For repeated stopped cuts, a router table's fence carries an arm that the end of the work runs against. The arm hangs by its own weight and must swing up and back over the fence when not wanted.

Measure from the fence's working face and the worktop. The pivot is a shoulder screw, 8 mm in diameter and 35 mm long, lying along the fence 28.5 mm behind the face and 97 mm up. The fence's top is at 90 mm. The arm should rest against the face, catch sheet as thin as 3 mm, and also meet work whose end is cut away near the fence, up to 35 mm out. Work may push it along the fence with 150 N. We make 1,500 a year; users handle it constantly, so no sharp edges.

The arm has the same outline all along its pivot, so I extrude it in 6063-T6 and saw it to 34.8 mm, which leaves 0.2 mm on the 35 mm shoulder. It is finish-milled, tumbled and anodised.

A 13 mm knuckle holds the 8 mm bore. From there a 4 mm bridge crosses 9.5 mm above the fence, and a blade hangs down the working face to 2 mm above the worktop, low enough for 3 mm sheet. A foot reaches 41 mm forward with two upright fingers, 21 mm high, for work that is cut away near the fence.

The blade is thinnest at its top, 3.4 mm. A push from thin sheet bends it there across its full width: 150 x 97 / 686 = 21 MPa. At the outer finger the push twists it, with about 3 x 150 x 37 / (34.8 x 3.4²) = 41 MPa. Both are low for this alloy. The bridge is worked harder: the push from thin sheet acts 99 mm below its middle and twists it, with about 3 x 150 x 99 / (34.8 x 4²) = 80 MPa. The alloy yields in shear at about 170 / √3 = 98 MPa, so the arm holds 150 N, but with little to spare, and a harder push bends the bridge first. Outer corners are rounded by 1 mm.

The model, in CadQuery:

```python
"""Stop arm."""

import cadquery as cq

FENCE_H = 90
STOP_W = 35
PIVOT_Y = 28.5
PIVOT_D = 8
ARM_T = 4
PIVOT_Z = FENCE_H + 7
KNUCKLE_R = 6.5
ARM_W = STOP_W - 0.2
FINGERS, FINGER_H, FINGER_LOW, ARM_CREASE = (-22, -41), 21, 10, 81
ARM_LOW = 2  # behind the fingers the blade runs on down, to catch thin sheet

top = PIVOT_Z + KNUCKLE_R
inner, outer = FINGERS
finger_top = FINGER_LOW + FINGER_H
web_top = FINGER_LOW + ARM_T

section = [
    (0, ARM_LOW),
    (0, top - ARM_T),
    (PIVOT_Y, top - ARM_T),
    (PIVOT_Y, top),
    (1 - ARM_T, top),
    (-ARM_T - 1, ARM_CREASE),
    (-ARM_T, ARM_CREASE - 2),
    (-ARM_T, web_top),
    (inner + ARM_T, web_top),
    (inner + ARM_T, finger_top),
    (inner, finger_top),
    (inner, web_top),
    (outer + ARM_T, web_top),
    (outer + ARM_T, finger_top),
    (outer, finger_top),
    (outer, FINGER_LOW),
    (-ARM_T, FINGER_LOW),
    (-ARM_T, ARM_LOW),
]

arm = cq.Workplane("YZ").polyline(section).close().extrude(ARM_W).edges("|X").fillet(1)

pivot = cq.Workplane("YZ", origin=(0, PIVOT_Y, PIVOT_Z))
knuckle = pivot.circle(KNUCKLE_R).extrude(ARM_W)
bore = pivot.circle(PIVOT_D / 2).extrude(ARM_W)

result = arm.union(knuckle).cut(bore)
```
